This side of a robot's wrist fork is fitted after the swinging hand is in place, and carries that hand's swing reducer, which loads it with 2,250 N m steadily and 5,600 N m at peaks. From the swing axis on the inner face, x towards the fork's root, it meets the reducer's 190 mm hub, 3 mm in, with twelve M12 on 168 mm; the fork's M12 threads at (300, ±58), (262, ±69), (222, ±56) and (192, ±24), its 16 mm dowel at (172, 0) and 10 mm diamond pin at (325, 24); and two 80 mm bearing sleeves at x = 0 and 270, each with four M6 on 100 mm. Outside, a belt tensioner needs M10 at (135, 12) with its 30 mm hub sunk 8 mm, a zeroing gauge M10 at (78, 115) with a way through for its 4 mm pin, and a cover four M6 at (38, ±92) and (196, ±83); a fixed holder reaches to x = 352 as the fork turns past; 100 a year.

Twenty M12 screws hold the cheek, and they choose the alloy. At 40 kN each, a head presses on 111 mm² with 360 MPa. 6061 yields at about 275 MPa and would creep away under it; 7075-T6 holds. In iron the plate would weigh 2.5 times as much at the end of the arm.

It is 33 mm thick. The heads sink 13 mm, which leaves 20 mm under them at the fork and 17 mm at the reducer. The eight fork screws hold 8 × 40 kN × 0.15 × 0.067 m = 3,200 N m by friction, more than the steady load. Peaks go on to the two pins, 155 mm apart.

The outline is an egg round both sleeves, with radii of 144 and 104 mm. A flat at x = 349.5 passes the holder by 2.5 mm.

I mill it from plate: first the inner face with its seats, then the outer face with the screw holes and a 12 mm round edge.

CAD program (CadQuery, mm):

```python
"""Fork cheek. The origin is on the swing axis in the inner face; z points to the outer face, and the fork's root lies towards -x."""

import math
import cadquery as cq


def circle_of(count, diameter, start=0):
    turns = [math.radians(start + 360 * k / count) for k in range(count)]
    return [(diameter / 2 * math.cos(a), diameter / 2 * math.sin(a)) for a in turns]


GAUGE_PIN = 4
LEAD_IN = 0.6
EDGE_BREAK = 0.5
PITCH = {6: 1, 10: 1.5}
TAP_DRILL = {6: 5, 10: 8.5}
CLEAR = {12: 13.5}
DRILL_POINT = 140
REDUCER_HUB = 190
REDUCER_CARRIER = circle_of(12, 168, 180 / 12)
FORK_SEAT = -360
FORK_UNDER = -135
CHEEK_THICK = 33
BULB_RADIUS = 140
PITCH_SEAT = -138
COVER_BACK = 92
COVER_SPAN = 256
COVER_SCREWS = [(-38, 92), (-38, -92), (-196, 83), (-196, -83)]
CHEEK_SCREWS = [(-300, 58), (-300, -58), (-262, 69), (-262, -69), (-222, 56), (-222, -56), (-192, 24), (-192, -24)]
CHEEK_PINS = {(16, 32): (-172, 0), (10, 24): (-325, 24)}
CROSS_SHAFT = {"A5": -270, "A6": -245}
CARTRIDGE = 80
CARTRIDGE_SCREWS = circle_of(4, 100)
TENSIONER_AT = (-135, 12)
TENSIONER_SINK = 8


def egg(front, back, span):
    """The outline round two circles: radius `front` at the origin and radius `back` at x = -span."""
    lean = math.asin((front - back) / span)
    a = (-front * math.sin(lean), front * math.cos(lean))
    b = (-span - back * math.sin(lean), back * math.cos(lean))
    return (
        cq.Workplane("XY")
        .moveTo(a[0], -a[1])
        .threePointArc((front, 0), a)
        .lineTo(*b)
        .threePointArc((-span - back, 0), (b[0], -b[1]))
        .close()
    )


def turned(profile):
    """Revolves corners (radius, z) about z."""
    return cq.Workplane("XZ").polyline(profile).close().revolve(360, (0, 0, 0), (0, 1, 0))


def seat(size, depth):
    """A fitting bore with a lead-in, upwards from z = 0."""
    return turned([(0, 0), (size / 2 + LEAD_IN, 0), (size / 2, LEAD_IN), (size / 2, depth), (0, depth)])


def blind(size, depth, drill, deep):
    """A blind hole with its pilot drill's point, upwards from z = 0."""
    point = drill / 2 / math.tan(math.radians(DRILL_POINT / 2))
    return turned([(0, 0), (size / 2, 0), (size / 2, depth), (drill / 2, depth), (drill / 2, deep), (0, deep + point)])


def ream(size, depth):
    return blind(size, depth, size - 0.2, depth + 0.6)


def taps(size, depth, spots, z):
    """Tapped holes, downwards from z."""
    tap = blind(size, depth, TAP_DRILL[size], depth + 3 * PITCH[size]).rotate((0, 0, 0), (1, 0, 0), 180).val()
    return cq.Workplane("XY", origin=(0, 0, z)).pushPoints(spots).eachpoint(lambda loc: tap.moved(loc))


HUB_SINK = FORK_UNDER - PITCH_SEAT
PITCH_GAUGE = circle_of(1, 2 * (BULB_RADIUS - 1.3), -236)
CHEEK_FACE = cq.Workplane("XY", origin=(0, 0, CHEEK_THICK))
CHEEK_SINK, CHEEK_ROUND = 13, 12
CHEEK_OUTLINE = (BULB_RADIUS + 4, COVER_BACK + CHEEK_ROUND, COVER_SPAN)
CHEEK_BOLTS = REDUCER_CARRIER + CHEEK_SCREWS

cheek = (
    egg(*CHEEK_OUTLINE)
    .extrude(CHEEK_THICK)
    .faces(">Z")
    .edges()
    .fillet(CHEEK_ROUND)
    .faces("<Z")
    .edges()
    .chamfer(EDGE_BREAK)
)

# inner face
cheek = cheek.cut(seat(REDUCER_HUB, HUB_SINK))
for (d, length), (x, y) in CHEEK_PINS.items():
    pin = seat(d, length / 2 + 2) if d > 10 else ream(d, length / 2 + 2)
    cheek = cheek.cut(pin.translate((x, y, 0)))
cheek = cheek.cut(seat(CARTRIDGE, CHEEK_THICK - HUB_SINK).translate((0, 0, HUB_SINK)))
cheek = cheek.cut(seat(CARTRIDGE, CHEEK_THICK).translate((CROSS_SHAFT["A5"], 0, 0)))

# outer face
cheek = (
    cheek.copyWorkplane(CHEEK_FACE)
    .pushPoints(CHEEK_BOLTS)
    .cboreHole(CLEAR[12], 19, CHEEK_SINK)
)

# the thread of a zeroing cartridge, and the way of its pin
cheek = cheek.copyWorkplane(CHEEK_FACE).pushPoints(PITCH_GAUGE).hole(GAUGE_PIN + 2)
cheek = cheek.cut(taps(10, 14, PITCH_GAUGE, CHEEK_THICK))

# tensioner seat
cheek = cheek.copyWorkplane(CHEEK_FACE).pushPoints([TENSIONER_AT]).circle(34 / 2).cutBlind(-TENSIONER_SINK)
cheek = cheek.cut(taps(10, 17, [TENSIONER_AT], CHEEK_THICK - TENSIONER_SINK))

# a flat that passes the fixed holder
cheek = cheek.copyWorkplane(CHEEK_FACE).moveTo(FORK_SEAT - 4.5, 0).rect(30, 120).cutThruAll()

cover_taps = [(x + dx, y) for dx in (0, CROSS_SHAFT["A5"]) for x, y in CARTRIDGE_SCREWS] + COVER_SCREWS
cheek = cheek.cut(taps(6, 14, cover_taps, CHEEK_THICK))

result = cheek
```
